Titrant travels through this tube from a squeeze bottle to the top of a burette, and the excess returns through it. Heights are above the bench. The bottle's inner floor is at 9.2 mm, on the bottle's axis. The tube leaves through a sealing hole of 6.3 mm in the cap, at 221 mm on the same axis, and the burette turns about that axis. The burette's inlet stands 35 mm to the side and points up: a glass olive from 882 to 893.5 mm, with two beads of about 5.8 mm and waists of about 5 mm. Nothing may rise above 920 mm. Pressure is 10 kPa; on the return, up to 6.5 kPa of suction can lift the bottle's soft floor against the tube. Dilute acids and alkalis, 5,000 a year.

LDPE tube, 4.5 mm in bore and 6.5 mm outside, resists the titrants and is soft enough to seal in the cap's hole with 0.2 mm of squeeze. It is cut from extruded stock and bent warm.

From the olive it rises straight, bows over with its crown at 920 mm, and comes down on the bottle's axis, so the burette can turn without dragging it sideways. The tightest bend is 11 mm to the centreline, 1.7 times the outside diameter.

The upper end is pushed over the olive warm and sets behind both beads, which holds it against pressure without a clamp.

The foot ends 2 mm above the bottle's floor to leave little behind. Suction could draw the floor up and close it, so a half-round notch, 4 mm wide and 2 mm high, is cut across the end and keeps the return open.

The model, in CadQuery:

```python
"""Filling tube."""

from math import cos, radians, sin, sqrt
import cadquery as cq

HEIGHT = 920
PRESS = 0.08
FLOOR_Z = 8
BOTTLE_WALL = 1.2
AXIS_X, VALVE_Z = -35, 198.5
CREST, WAIST = 1.3, 1.1  # olives and barbs, in bores of their hose
DOME_Z = 661
BEAD_L = 4.5
NIPPLE_L = 11.5
OLIVE_Z = VALVE_Z + 18
INLET_Z = DOME_Z + BEAD_L
TUBE_D, TUBE_BORE, BOW = 6.5, 4.5, [(40, 24), (11, 126), (55, 24)]
TUBE_START, TUBE_END = OLIVE_Z + INLET_Z, FLOOR_Z + BOTTLE_WALL + 2
NOTCH_D = 4  # a half-round notch across its foot keeps the return open when suction draws the bottle's base against it


def olive(bore, length):
    """Two round beads for a hose of this bore, as (r, z) from root to tip."""
    waist, crest = WAIST * bore / 2, CREST * bore / 2
    return [(waist, 0), (crest, 0.2 * length), (waist, 0.55 * length), (crest, 0.65 * length), (bore / 2 - 0.1, length)]


def tube_path():
    """Up from the burette's inlet, over the bow, and by a last easy arc down the bottle's axis."""
    (r0, a0), (r1, _), _ = BOW
    x, z, turn = AXIS_X, HEIGHT - TUBE_D / 2 - r1 - (r0 - r1) * sin(radians(a0)), 0
    path = cq.Workplane("XZ").moveTo(x, TUBE_START).lineTo(x, z)
    for radius, angle in [*BOW, (None, 180 - sum(a for _, a in BOW))]:
        a, b = radians(turn), radians(turn + angle)
        radius = radius or -x / (cos(a) - cos(b))
        x, z = x + radius * (cos(a) - cos(b)), z + radius * (sin(b) - sin(a))
        path = path.radiusArc((x, z), radius)
        turn += angle
    return path.lineTo(x, TUBE_END).wire()


tube = (
    cq.Workplane("XY", origin=(AXIS_X, 0, TUBE_START))
    .circle(TUBE_D / 2)
    .circle(TUBE_BORE / 2)
    .sweep(tube_path())
)
notch = cq.Workplane("XZ", origin=(0, 0, TUBE_END)).circle(NOTCH_D / 2).extrude(TUBE_D, both=True)
tube = tube.cut(notch)

# its end is pushed on warm, and sets behind both beads of the olive
root, *beads = [(r - PRESS / 2, z) for r, z in olive(TUBE_BORE, NIPPLE_L)[:-1]]
inside = [(root[0] + 0.15, 0), *beads, (TUBE_BORE / 2, NIPPLE_L)]
outside = [(sqrt(r**2 + (TUBE_D**2 - TUBE_BORE**2) / 4), z) for r, z in inside]
straight_end = (
    cq.Workplane("XY", origin=(AXIS_X, 0, TUBE_START))
    .circle(TUBE_D)
    .extrude(NIPPLE_L, both=True)
)
formed_end = (
    cq.Workplane("XZ", origin=(AXIS_X, 0, TUBE_START))
    .polyline([*outside, *inside[::-1]])
    .close()
    .revolve(360, (0, 0, 0), (0, 1, 0))
)

result = tube.cut(straight_end).union(formed_end)
```
